- Holds a sampling probe upright beside an arm, and lets it slip upward if the tip hits something.
- Datum: the arm's axis at the front face of the slider inside; x right, y back, z up.
- Slider: a groove 7 high and 1.2 deep at z = -9.5, each flank within ±0.015, its floor at x = -7.3, with M2.5 threads at y = 3.5 and 9.5. The arm's wall between has a slot 8 high, and its outside is at x = -11.
- Probe: axis at x = -17, y = -13.5. Its 10 mm shoulder stands at z = 18. Below that is a shank 6.92 x 14 with a groove 0.6 deep, whose floor begins 4 from the end and whose flanks lean 30°. Then comes a 3 mm tube with a 3.6 sleeve.
- A sprung ball, 3 mm in an M5 x 14 body, presses into that groove with 8 N.
- A cover in the way: nothing behind y = 13.
- Loads: 11 N upward; 6 N sideways at the tip, 245 below the slider's groove.
- 600 a year.

What counts is the tip, 245 mm below the groove. I give the holder a tongue 12.5 long and 6.97 high for the 7 mm groove. At nominal size it can tilt 0.03 over the 10.5 between its rounded ends, or 0.7 mm at the tip. The ±0.015 on each flank of tongue and groove can treble that, so the tip is set upright before the screws are tight. It can also leave the tongue 0.03 too high for the groove; the screws then press it in.

The probe drops into a reamed 7 mm seat, 17 deep, until its shoulder rests on the top face at z = 18. A 4 mm hole goes on down and lets tube and sleeve through.

The ball's M5 thread enters from the left at z = 8.06. There the ball bears on the groove's lower flank and draws the shoulder down. A boss out to x = -30 gives it 9.5 mm of thread. Elsewhere the nose is only 11.5 thick, and the flange with the two screws 4.

Acetal is light and lets the shank slide without grease. It is milled from both sides; a mould would hardly pay at 600 a year.

The model, in CadQuery:

```python
"""Probe holder. Hangs outside the arm by a tongue that reaches through the slot into the slider's groove; the probe's head stands on its top. Origin on the arm's axis, at the slider's front face."""

import math
import cadquery as cq

ARM_W = 22
SLIDER_LEFT = -8.5
TONGUE_L, TONGUE_H, TONGUE_Z, TONGUE_PLAY = 12.5, 7, -9.5, 0.03
HOLDER_SCREWS = (3.5, 9.5)
TONGUE_X = SLIDER_LEFT + 1.2  # floor of the slider's groove, which keeps the probe upright
HOLDER_X, HOLDER_SIDE, HOLDER_STEP, HOLDER_INNER = -30, -23, -15.5, -ARM_W / 2 - 0.5  # faces of the plunger's boss, the nose, the screws' seat and the back
HOLDER_LOW, HOLDER_BOSS, HOLDER_HIGH, HOLDER_FRONT, HOLDER_NOSE = -15, 2.5, 18, -19, 11
HOLDER_BORE, HOLDER_BORE_L, PROBE_WAY = 7, 17, 4  # seat of the probe's shank; below it the tube and its sleeve pass freely
PLUNGER_D = 5
PLUNGER_BALL = 3
PROBE_X = -17
PROBE_AHEAD = -HOLDER_FRONT - HOLDER_NOSE / 2
SHANK_L = 14
DETENT_Z = 4
DETENT_DEPTH = 0.6
DETENT_GRIP = 0.4
DETENT_ANGLE = 30
DETENT_RISE = PLUNGER_BALL / 2 / math.sin(math.radians(DETENT_ANGLE)) - (PLUNGER_BALL / 2 + DETENT_DEPTH - DETENT_GRIP) / math.tan(math.radians(DETENT_ANGLE))
PLUNGER_Z = HOLDER_HIGH - SHANK_L + DETENT_Z + DETENT_RISE  # the ball bears on the lower flank, and draws the shoulder down
CLOSE = {2.5: 2.7, 3: 3.2}
LEAD_IN = 0.4


def span(x0, x1, y0, y1, z0, z1):
    """A block between its six faces."""
    return cq.Workplane("XY").box(x1 - x0, y1 - y0, z1 - z0, centered=False).translate((x0, y0, z0))


def drill_point(d):
    return d / 2 / math.tan(math.radians(59))


front, inner = HOLDER_FRONT, HOLDER_INNER

tongue = (
    span(inner, TONGUE_X, 0, TONGUE_L, TONGUE_Z - (TONGUE_H - TONGUE_PLAY) / 2, TONGUE_Z + (TONGUE_H - TONGUE_PLAY) / 2)
    .edges("|X")
    .fillet(1)
)

# the shank's seat with its lead-in and drill point, and the way below it
seat_end = HOLDER_HIGH - HOLDER_BORE_L
bore = (
    cq.Workplane("XZ")
    .polyline([
        (0, HOLDER_HIGH),
        (HOLDER_BORE / 2 + LEAD_IN, HOLDER_HIGH),
        (HOLDER_BORE / 2, HOLDER_HIGH - LEAD_IN),
        (HOLDER_BORE / 2, seat_end),
        (PROBE_WAY / 2, seat_end - drill_point(HOLDER_BORE) + drill_point(PROBE_WAY)),
        (PROBE_WAY / 2, HOLDER_LOW),
        (0, HOLDER_LOW),
    ])
    .close()
    .revolve(360, (0, 0), (0, 1))
    .translate((PROBE_X, -PROBE_AHEAD, 0))
)

plunger = (
    cq.Workplane("YZ", origin=(HOLDER_X, -PROBE_AHEAD, PLUNGER_Z))
    .circle(PLUNGER_D / 2)
    .extrude(PROBE_X - HOLDER_X)
)

screws = (
    cq.Workplane("YZ", origin=(HOLDER_STEP, 0, TONGUE_Z))
    .pushPoints([(y, 0) for y in HOLDER_SCREWS])
    .circle(CLOSE[2.5] / 2)
    .extrude(TONGUE_X - HOLDER_STEP)
)

holder = (
    span(HOLDER_X, inner, front, TONGUE_L, HOLDER_LOW, HOLDER_HIGH)
    .edges("|X")
    .fillet(2)
    .cut(span(HOLDER_X, HOLDER_STEP, front + HOLDER_NOSE, TONGUE_L, HOLDER_LOW, HOLDER_HIGH))
    .cut(span(HOLDER_X, HOLDER_SIDE, front, TONGUE_L, HOLDER_LOW, HOLDER_BOSS))
    .union(tongue)
    .cut(bore)
    .cut(plunger)
    .cut(screws)
)

result = holder
```
